- Carries a scanner mast under the plastic roof of a delivery vehicle, so that the roof bears no load.
- Datum: the beam's middle, on the flat ceiling panel it lies on.
- Below the panel, two crosswise headers have M5 threads at ±522 mm along the beam, ±15 mm from its centreline. Screws can come only from above.
- An aluminium tube mast, 60 mm outside and 40 mm inside, stands at the middle and is joined for good.
- A 5 mm scanner cable comes down the mast and must reach the beam's front end under cover.
- Mast and scanner weigh 4 kg; allow 5 g over kerbs.
- The roof is crowned over the beam: its inside is 86 mm above the datum at the middle, and 79 mm at the beam's ends.
- 100 a year.

A closed tube answers both needs: it spans the headers and hides the cable. I use 6061 box tube, 60 mm wide to match the mast's foot and 40 mm high, which leaves at least 39 mm under the roof. It welds to the aluminium mast.

At 5 g the load is about 200 N, which bends the beam with 200 x 1,044 / 4 = 52 N m. With a 3 mm wall and the cable hole taken out, the stress is about 11 MPa, so softening at the weld does no harm. The standing weight bends it by 0.1 mm.

The tube is sawn to 1,074 mm, which covers both 30 mm headers. Screws through its full height would squeeze it, so each has a 14 mm hole in the top wall. The head passes through and clamps only the bottom wall, which has a 5.5 mm hole. A 24 mm hole in the top, inside the mast, takes the cable and its grommet.

The model, in FreeCAD:

```python
"""Mast beam. Spans from header to header under the roof; the lidar's cable runs inside it.

x runs along the beam. The origin is in the middle of the tube's height, 20 above the ceiling panel.
"""

import FreeCAD as App
import Part
from FreeCAD import Vector

TUNNEL = 505  # half length of the opening that takes the locker box
MAST_BEAM = (60, 40, 3)
SMALL_TUBE, TUBE_R = 30, 3
BULKHEAD_T = 2
BAY_Y = TUNNEL + BULKHEAD_T
POST_Y = BAY_Y + SMALL_TUBE / 2
GROMMET_D = 24
FAR = 1000


def holes(d, spots=((0, 0),), start=-FAR, end=FAR):
    return [Part.makeCylinder(d / 2, end - start, Vector(x, y, start)) for x, y in spots]


def grid(us, vs):
    return [(u, v) for u in us for v in vs]


BEAM_SCREW_XS = (-15, 15)
BEAM_SCREWS = grid(BEAM_SCREW_XS, (-POST_Y, POST_Y))


def box_tube(section, length, radius=TUBE_R):
    w, h, wall = section
    outer = Part.makeBox(length, w, h, Vector(-length / 2, -w / 2, -h / 2))
    outer = outer.makeFillet(radius, [e for e in outer.Edges if e.BoundBox.XLength > length / 2])
    inner = Part.makeBox(length, w - 2 * wall, h - 2 * wall, Vector(-length / 2, wall - w / 2, wall - h / 2))
    return outer.cut(inner)


BEAM_HOLES, BEAM_ACCESS = [(y, x) for x, y in BEAM_SCREWS], 14

beam = box_tube(MAST_BEAM, 2 * POST_Y + SMALL_TUBE)
beam = beam.cut(holes(5.5, BEAM_HOLES))
beam = beam.cut(holes(BEAM_ACCESS, BEAM_HOLES, start=0))
beam = beam.cut(holes(GROMMET_D, start=0))

result = beam
Part.show(result)
```
